Each end plate of a rail cart has a slot for an obstacle sensor that may be added later. Behind the slot, a pocket must keep dirt and hands out of the cart. This part forms the pocket's two sides and its back.

- The slot is 120 mm wide and 70 mm high; the part is welded to the end plate's inner face around it.
- The deck's underside closes the pocket, 84 mm above the slot's sill.
- A separate floor plate, 144 mm wide and 100 mm deep, lies level with the sill. The part stands on it.
- Sensor: 110 wide, 60 high, 75 deep.
- No load but knocks. Yearly number: 200.

Three walls in a row are one strip with two bends, so the piece is laser-cut from S235 and folded to a U. That leaves no upright seams to weld at the back.

The sides stand 120 mm apart inside, flush with the slot, so a sensor slides straight in with 5 mm to spare on each side. Inside, the pocket is 87.5 mm deep, which leaves 12.5 mm behind a sensor that stands wholly in it. That is too little for a lead: one of 5 mm, bent to a radius of four diameters, takes 20 + 5 = 25 mm. So the sensor's front must sit flush with the outer face of the end plate, which is 15 mm thick; that leaves 27.5 mm. A straight M12 plug, over 40 mm long, does not fit behind the sensor even then.

The height of 84 mm fills the space from floor to deck. At 5 mm the sheet stands up to knocks and welds well to the thick end plate. The bends have an inside radius of 5 mm, equal to the thickness.

There is no cable hole yet, because its place depends on the sensor chosen.

CAD program (FreeCAD, mm):

```python
"""Pocket wall."""

import FreeCAD as App
import Part
from FreeCAD import Vector

DECK_T = 16  # for a load that stands on a small foot
DECK_HEIGHT = 450  # above the rail head
WHEEL_D = 300
FLANGE_D = 340
AXLE_Z = FLANGE_D / 2
RAIL_Z = AXLE_Z - WHEEL_D / 2
TOP = RAIL_Z + DECK_HEIGHT
UNDER = TOP - DECK_T
SLOT_W, SLOT_H, SLOT_Z = 120, 70, 405
POCKET_DEPTH, POCKET_T = 90, 5


def rounded_block(width, depth, height, radius):
    """A block from y = 0, with its two upright edges at the far side rounded."""
    block = Part.makeBox(width, depth, height, Vector(-width / 2, 0, 0))
    edges = [
        e for e in block.Edges
        if abs(e.CenterOfMass.y - depth) < 0.01 and abs(e.CenterOfMass.z - height / 2) < 0.01
    ]
    return block.makeFillet(radius, edges)


POCKET_Z = SLOT_Z - SLOT_H / 2
WALL_H = UNDER - POCKET_Z

outer = rounded_block(SLOT_W + 2 * POCKET_T, POCKET_DEPTH + POCKET_T / 2, WALL_H, 2 * POCKET_T)
inner = rounded_block(SLOT_W, POCKET_DEPTH - POCKET_T / 2, WALL_H, POCKET_T)
wall = outer.cut(inner)

result = wall
Part.show(result)
```
